Two motor leads pass through the middle of a robot's wrist reducer, whose hollow shaft spins at up to 3,600 rpm. A sleeve must keep them off it. Measure from the inner face of the wrist housing's wall, outward along the axis.

- Wall: aluminium, 0 to 10 mm, with a Ø20 bore. The sleeve is fixed here, goes in from the inner side and turns slowly with the wrist.
- Spinning shaft and pulley: bore Ø21, from 11 to 68.5 mm. Screw heads on the pulley reach 71.5 mm.
- Beyond these the leads lie in a coil, and must not touch the heads. The coil rests on a fixed guard plate, from 70 to 72 mm, with a Ø37 hole round the heads.
- The leads are Ø4, and their plugs, 11 × 8.5 mm, pass one at a time.
- No sharp edge may touch a lead.
- A year's build takes 1,500.

Two diameters are fixed: the second plug must pass inside, beside the first lead, and the spinning Ø21 bore must clear outside. The plug's diagonal alone is √(11² + 8.5²) = 13.9 mm; with the lead on its long side the two stand 8.5 + 4 = 12.5 mm high, and need 12.5 + 11²/(4 × 12.5) = 14.9 mm. A Ø16 bore in a Ø19 stem does both, with a 1.5 mm wall and 1 mm of air all round.

Such a thin sleeve with a collar is turned from 6061 bar. It is light and stiff enough to stand out 64 mm from its wall without support.

The seat is Ø20.05 over 8 mm, a heavy press in the Ø20 bore, with 0.05 mm of interference. A Ø24 collar, 2 mm thick, stops against the wall's inner face, so the depth needs no setting. From there the tube reaches 74 mm, 2.5 mm past the pulley's screw heads.

Both mouths are rounded inside to a radius of 0.7 mm, where the leads bend over them. Chamfers would miss the need for no sharp edge: each leaves corners of 135°, on which the leads would rub as the wrist turns. The far mouth has the same radius outside, as the coil rests 2 mm short of the tube's end and the leads can sag onto it. Its two radii leave 0.1 mm of flat on the end of the 1.5 mm wall, and run smoothly into it.

CAD program (build123d, mm):

```python
"""J5 cable tube. z = 0 is the inner face of the wrist housing's wall; outward is -Z, and the collar lies on +Z."""

import math
from build123d import *

LEAD = 0.5
J5_TUBE = (20, 19, 16, 74)
MOUTH_RADIUS = 0.7  # where the leads touch; two of them fit on the wall's end


def chamfered(section):
    """The corners of a turned section with their chamfers cut."""
    points = []
    for k, (r, z, *size) in enumerate(section):
        for other in (section[k - 1], section[(k + 1) % len(section)]) if size else ():
            part = size[0] / math.hypot(other[0] - r, other[1] - z)
            points.append((r + (other[0] - r) * part, z + (other[1] - z) * part))
        if not size:
            points.append((r, z))
    return points


def turned(section, mode=Mode.ADD):
    with BuildSketch(Plane.XZ) as half:
        Polygon(*chamfered(section), align=None)
    revolve(half.sketch, Axis.Z, mode=mode)


def tube_section(seat, stem, bore, length):
    """A sleeve with a collar, before its mouths are rounded; it is pressed in just under the collar."""
    tight = (seat + max(0.002 * seat, 0.05)) / 2
    step = ((seat / 2 - LEAD, -9),) if seat > stem + 1 else ()
    return ((bore / 2, 2), (seat / 2 + 2, 2, LEAD), (seat / 2 + 2, 0), (tight, 0), (tight, -8), *step, (stem / 2, -9),
            (stem / 2, -length), (bore / 2, -length))


with BuildPart() as tube:
    turned(tube_section(*J5_TUBE))
    far_end, *_, collar_face = tube.faces().sort_by(Axis.Z)
    fillet([*far_end.edges(), *collar_face.inner_wires()[0].edges()], MOUTH_RADIUS)

result = tube.part
```
